- This lid closes the rear of a toy aircraft's tilting camera head and is what the head's end stops touch.
- Datum: the tilt axis, head level; x aft, y left, z down.
- Head shell: its rear rim lies at x = 6.3 mm, is 19.4 mm wide and 21.2 mm high, and has an opening 17.4 mm wide and 19.4 mm high, as draft thins the 1.2 mm walls to 1.0 mm at the sides and 0.9 mm above and below. Inside, two posts at y = ±6.5, z = 0 take 1.4 x 4 mm tapping screws.
- Camera ribbon: 8 mm wide and very thin; it leaves at the lower edge, in the middle.
- End stops: two fixed ribs at y = ±7.4 have their front faces at x = 7.6 and their lower ends at z = -8.2. The head must reach level and, turned 90 degrees, straight down before it touches them.
- Worst load: a knock of 246 N mm about the axis, taken by both ribs.
- 100,000 a year; visible from above when the head looks down.

The stops set the thickness. A 1.2 mm plate puts the outer face at 7.5 mm, so it stands 0.1 mm from the ribs at level and 0.7 mm from their ends when the head looks straight down. The same flat face serves both stops. It meets the ribs some 10 mm from the axis, so a 246 N mm knock gives about 25 N, shared by two.

I mould it in ABS, drawn square to the plate. The outline follows the shell's rim, and a 0.6 mm radius softens the visible edge.

Four spigots, 1 mm long, enter the shell near its corners with 0.15 mm of play in height and place the lid for its screws. The 1.6 mm screw holes leave 0.1 mm round the screws and locate it both ways. With 1.2 mm under the head, a 4 mm screw has 2.8 mm in the post. A notch 9.2 mm wide at the lower edge lets the ribbon out with 0.6 mm on each side.

CAD program (build123d, mm):

```python
"""Camera back."""

import math
from build123d import *

DRAFT = 1
CLEAR_D = 1.6
HEAD_R, HEAD_HALF, HEAD_REAR, HEAD_DRAFT, HEAD_WALL = 10.8, 9.8, 6.3, 2, 1.2
RIBBON_W, BACK_T, BACK_EDGE_R = 8, 1.2, 0.6
HEAD_SCREW_Y = 6.5
TAN = math.tan(math.radians(DRAFT))


def block(xs, ys, zs):
    """A box between two values on each axis."""
    low = [min(v) for v in (xs, ys, zs)]
    return Solid.make_box(*[max(v) - min(v) for v in (xs, ys, zs)], Plane(low))


def post(d, z0, z1, at=(0, 0), draft=DRAFT):
    """A round post or core pin that is d across at z0 and narrows toward z1."""
    place, shrink = Plane((*at, z0), z_dir=(0, 0, z1 - z0)), abs(z1 - z0) * math.tan(math.radians(draft))
    return Solid.make_cone(d / 2, d / 2 - shrink, abs(z1 - z0), place) if draft else Solid.make_cylinder(d / 2, abs(z1 - z0), place)


def along_x(shape):
    """A shape drawn along z, laid along x."""
    return Rot(0, 90, 0) * shape


def head_screws():
    return [(0, HEAD_SCREW_Y), (0, -HEAD_SCREW_Y)]


def ribbon_notch():
    return block((HEAD_REAR - 1.7, HEAD_REAR + 2), (-RIBBON_W / 2 - 0.6, RIBBON_W / 2 + 0.6), (HEAD_R - 2.4, HEAD_R + 1))


high = HEAD_R - HEAD_REAR * math.tan(math.radians(HEAD_DRAFT))
wide = HEAD_HALF - HEAD_REAR * TAN
with BuildPart() as back:
    with BuildSketch(Plane.YZ.offset(HEAD_REAR)):
        RectangleRounded(2 * wide, 2 * high, 1.5)
    extrude(amount=BACK_T)
    fillet(back.edges().group_by(Axis.X)[-1], BACK_EDGE_R)
    with BuildSketch(Plane.YZ.offset(HEAD_REAR)):  # a spigot at each corner
        with GridLocations(2 * (HEAD_HALF - HEAD_WALL) - 3.6, 2 * (HEAD_R - HEAD_WALL) - 1.1, 2, 2):
            Rectangle(2.6, 1)
    extrude(amount=-1)
    add([ribbon_notch(), *[along_x(post(CLEAR_D, HEAD_REAR, HEAD_REAR + BACK_T, at, 0)) for at in head_screws()]], mode=Mode.SUBTRACT)

result = back.part
```
